Below the door of a benchtop laboratory cabinet, a cover closes the front and wraps under the base. It is in full view. The cabinet is 1420 mm wide.

Datum: x from the middle, y back from the front, z up from the cabinet's underside.

- A light strip, 1310 mm long, lies directly above it at z = 110.
- The steel base rail's underside is at z = 5, y 30 to 70, with M4 threads at x = ±200 and ±600, y = 56. The floor sheet starts at y = 72.
- The side covers' edges lie at y = 6 and z = 6, joined by a 29 mm radius. The part covers them with an even 1 mm seam.
- Two rubber buffers on the frame end at y = 5, x = ±400, z = 101.5. They take the push of a hand or hip.
- 15 to 30 °C; wiped with 70% ethanol.
- 150 a year, in a shop with single-sided forms but no closed moulds.

One sheet, bent once, gives a front without a joint at the lower edge. It is 5 mm ABS, cut flat and then bent hot over a form, which suits 150 a year without a mould. Acrylic could craze under ethanol; ABS should do better, but is still to be tested with it.

The front is 110 mm high and the lip 70 mm deep. The bend's inner radius is 30 mm, on the same centre as the side covers' 29 mm, so the 1 mm seam runs evenly round the corner. Behind the bend, 35 mm of flat lip remains for the screws, which stay out of sight underneath.

ABS grows more than the steel rail: at the outer screws, 600 x 78e-6 x 15 = 0.7 mm. The holes are 6 mm for M4 screws, which leaves 1 mm each way.

The upper edge has no screws; the buffers back it up. Its two corners are rounded to 50 mm, which leaves 1320 mm of straight edge under the light strip.

CAD program (CadQuery, mm):

```python
"""Fascia."""

import cadquery as cq

WIDTH = 1420
BOTTOM = 46
PANE_T, NOSE_R, CORNER_R = 5, 35, 50
FASCIA_Z = 156
FASCIA_LIP = 70
TUBE = 40
FRAME_Y = 30
LONG_Y = FRAME_Y + TUBE / 2
FASCIA_SCREWS = [(x, LONG_Y + 6) for x in (-600, -200, 200, 600)]

height = FASCIA_Z - BOTTOM

# A front panel that wraps round the cabinet's edge at z = 0 and runs up to two round corners.
panel = (
    cq.Workplane("YZ")
    .moveTo(NOSE_R, 0)
    .lineTo(FASCIA_LIP, 0)
    .lineTo(FASCIA_LIP, PANE_T)
    .lineTo(NOSE_R, PANE_T)
    .tangentArcPoint((PANE_T, NOSE_R), relative=False)
    .lineTo(PANE_T, height)
    .lineTo(0, height)
    .lineTo(0, NOSE_R)
    .tangentArcPoint((NOSE_R, 0), relative=False)
    .close()
    .extrude(WIDTH / 2, both=True)
    .edges("|Y and >Z")
    .fillet(CORNER_R)
)

screw_holes = cq.Workplane("XY").pushPoints(FASCIA_SCREWS).circle(6 / 2).extrude(PANE_T)

result = panel.cut(screw_holes)
```
